This pin joins a push link to its crank in a circuit breaker, and also sets how far the pole's contact spring is compressed. Distances count from the middle of the crank.
- The link's steel eye has a 14 mm bore and is 12 mm wide, centred on the middle.
- The front cheek lies 7 to 13 mm in front and has a 10 mm hole. The rear cheek lies 7 to 13 mm behind and has an 18 mm hole on the same axis.
- The link's end must be adjustable by 1.5 mm up or down. The fitter reaches it only from below, and the setting must hold.
- Fixed plates stand 30 mm in front and 30 mm behind. The pin goes in through a 20 mm hole in the rear one.
- The link presses with 2,000 N and swings 29 degrees on the pin, 10,000 times each way.
- Yearly need: 1,800.

One piece can be both joint and adjuster if it is eccentric. Its middle, 14 mm thick, sits 1.5 mm off the axis of its two journals. A quarter turn either way from level moves the link by the 1.5 mm asked.

The diameters grow from front to rear: an M8 thread, a 10 mm journal, the eccentric, then an 18 mm journal. So the pin slides in from behind, through the 20 mm hole. Behind the rear cheek a 13 mm square, 8 mm long, takes a spanner from below.

The link tries to turn the pin with up to 2,000 x 1.5 = 3 N m. As it swings, friction in its greased eye adds up to 0.15 x 2,000 x 7 = 2.1 N m, which makes 5.1 N m. A nut clamps the eccentric's shoulder to the front cheek against that. Tightened to 25 N m, it pulls with at least 10 kN, and at a friction of 0.12 and a mean radius of 6 mm the shoulder alone holds 0.12 x 10,000 x 6 = 7.2 N m. The front journal ends 0.5 mm inside the cheek, so the nut pulls on the cheek and not on the journal.

The link's eye has no bush. The pin is therefore 42CrMo4, turned, hardened, and ground on the eccentric.

The model, in CadQuery:

```python
"""Eccentric pin. It carries the push link. Turned by its square from below, it sets the pole's wipe; its nut clamps it to the front cheek."""

import cadquery as cq

RUN = 0.06  # play of a running fit, off the shaft
PIN_D = 10
PLATE_T = 6
CHEEK_IN = 7
CHEEK_OUT = CHEEK_IN + PLATE_T
ECCENTRIC, ECCENTRIC_D, ADJUSTER_D, ADJUSTER_SQUARE, ADJUSTER_NUT_D, ADJUSTER_Y = 1.5, 14, 18, 13, 8, (-26, 22)


def steps(start, *lengths, edge=0.5):
    """The half section of a shaft from z = start, each length as (diameter, z of its end), with both ends chamfered."""
    corners, z = [], start
    for d, end in lengths:
        corners += [(d / 2, z), (d / 2, end)]
        z = end
    first, last = corners[0][0], corners[-1][0]
    corners = [(first - edge, start), (first, start + edge), *corners[1:-1], (last, z - edge), (last - edge, z)]
    return cq.Workplane("XZ").polyline([(0, start), *corners, (0, z)]).close()


def flats(across, start, end):
    """Flats milled on a shaft: a square."""
    return cq.Workplane("XY", origin=(0, 0, start)).rect(60, 60).rect(across, across).extrude(end - start)


def adjuster_section():
    return steps(ADJUSTER_Y[0], (ADJUSTER_NUT_D, 0.5 - CHEEK_OUT), (PIN_D - RUN, -CHEEK_IN), (ADJUSTER_D - RUN, ADJUSTER_Y[1]))


around_eccentric = (
    cq.Workplane("XY", origin=(0, 0, -CHEEK_IN))
    .circle(ADJUSTER_D)
    .moveTo(-ECCENTRIC, 0)
    .circle((ECCENTRIC_D - RUN) / 2)
    .extrude(2 * CHEEK_IN)
)

# z runs to the rear
pin = (
    adjuster_section()
    .revolve(360, (0, 0, 0), (0, 1, 0))
    .cut(around_eccentric)
    .cut(flats(ADJUSTER_SQUARE, CHEEK_OUT + 1, ADJUSTER_Y[1]))
)

result = pin
```
